This part ties a robot's tower together at the top and carries its head. Places are in mm from the centre, right then forward.
- Four 20 mm square uprights with M5 threads in their ends: (±150, ±100).
- A soft 50 mm air duct passes at (0, -48), a cable loom with a 30 mm grommet at (30, 125), and a 16 mm panel socket sits at (-30, 125).
- Lugs of the side covers lie on top at (±168, ±44), held by M4 screws from above. Nobody can reach underneath by then.
- Brackets with M3 screws: (±72, 76 and 92), (±48, 17 and 29). A router: (63 and 133, -70).
- The covers' inner faces are 186 to each side.
- A slap on the emergency stop sends 200 N through the brackets at ±72.
- 200 a year.

Everything here lies in one plane, so a flat laser-cut sheet does it, with no bends. I take 3 mm 5052 aluminium.

The slap decides the thickness. Each bracket passes on 100 N, 78 mm from the line of the uprights, or 7.8 N m. If 100 mm of width share it, the stress is 7,800 / 150 = 52 MPa, about a quarter of the yield.

The sheet is 356 × 300 mm. That leaves 7 mm outside the lug holes and, beside them, 8 mm to the covers. The corners are rounded to 60 mm.

The lug holes are 5.4 mm, for pressed-in clinch nuts that stay put when the covers go on. The M3 holes are tapped straight into the sheet, six turns deep. The duct's hole is 56 mm, so the soft hose doesn't rub.

CAD program (OpenSCAD, mm):

```openscad
// Top plate.

$fn = 180;

WALL = 3;
TOWER_SIDE = 217;
TOWER_DRAFT = 3;
TOWER_Z0 = 250;
LEAN = 1.5;
WELL_Y = 36;
CAP_SCREW_X = 72;
TRUNK_HOLE = 30;
EAR = 10;
SHEET_T = 3;
TOP_PLATE_Z = 1222;
TOP_PLATE = [356, 300];
TOP_PLATE_R = 60;
UPRIGHT_X = 150;
UPRIGHT_Y = 100;
LUG_Y = 45;
LUG_HOLE = 18;
HEAD_HOLE = [30, 125];
HEAD_PLUG_D = 16;
ROUTER = [60, 50, 24];
ROUTER_AT = [98, -70];
DUCT_D = 50;
DUCT_Y = -48;
PLENUM_Y = -45;
PLENUM_EARS = 96;
CLEAR_5 = 5.5;  // clearance holes; tapped holes are drawn at the thread's size
TAPPED_3 = 3;
CLINCH_HOLE = 5.4;
SIDES = [-1, 1];

// The corners of a rectangle.
function grid(dx, dy, about = [0, 0]) =
    [for (a = SIDES, b = SIDES) about + [a * dx / 2, b * dy / 2]];

function pair(dx, about = [0, 0]) =
    [for (s = SIDES) about + [s * dx / 2, 0]];

// How far the tower's wall has come in at this height.
function lean(z) = (z - TOWER_Z0) * tan(LEAN);

// The lugs' screws, square to the drafted side walls.
LUG_SCREW_X = TOWER_SIDE - (lean(TOP_PLATE_Z) + WALL) / cos(TOWER_DRAFT)
    - LUG_Y * tan(TOWER_DRAFT) - LUG_HOLE * cos(TOWER_DRAFT);
LUG_SCREW_Y = LUG_Y - LUG_HOLE * sin(TOWER_DRAFT);

PLENUM_SCREWS = pair(PLENUM_EARS, [0, PLENUM_Y + 30]);
UPRIGHTS = grid(2 * UPRIGHT_X, 2 * UPRIGHT_Y);
LUG_SCREWS = grid(2 * LUG_SCREW_X, 2 * LUG_SCREW_Y);
BRACKET_SCREWS = [for (s = SIDES, dy = [40, 56]) [s * CAP_SCREW_X, WELL_Y + dy]];
PLENUM_FEET = [for (p = PLENUM_SCREWS, dy = [32, 44]) p + [0, dy]];
HEAD_HOLES = pair(2 * HEAD_HOLE[0], [0, HEAD_HOLE[1]]);

module holes(d, points) {
    for (p = points)
        translate(p)
            circle(d = d);
}

translate([0, 0, -SHEET_T])
    linear_extrude(height = SHEET_T)
        difference() {
            offset(r = TOP_PLATE_R)
                square([TOP_PLATE[0] - 2 * TOP_PLATE_R, TOP_PLATE[1] - 2 * TOP_PLATE_R], center = true);
            holes(CLEAR_5, UPRIGHTS);
            holes(DUCT_D + 6, [[0, DUCT_Y]]);
            holes(HEAD_PLUG_D + 0.2, [HEAD_HOLES[0]]);
            holes(TRUNK_HOLE, [HEAD_HOLES[1]]);
            holes(CLINCH_HOLE, LUG_SCREWS);
            holes(TAPPED_3, concat(BRACKET_SCREWS, PLENUM_FEET, pair(ROUTER[0] + EAR, ROUTER_AT)));
        }
```
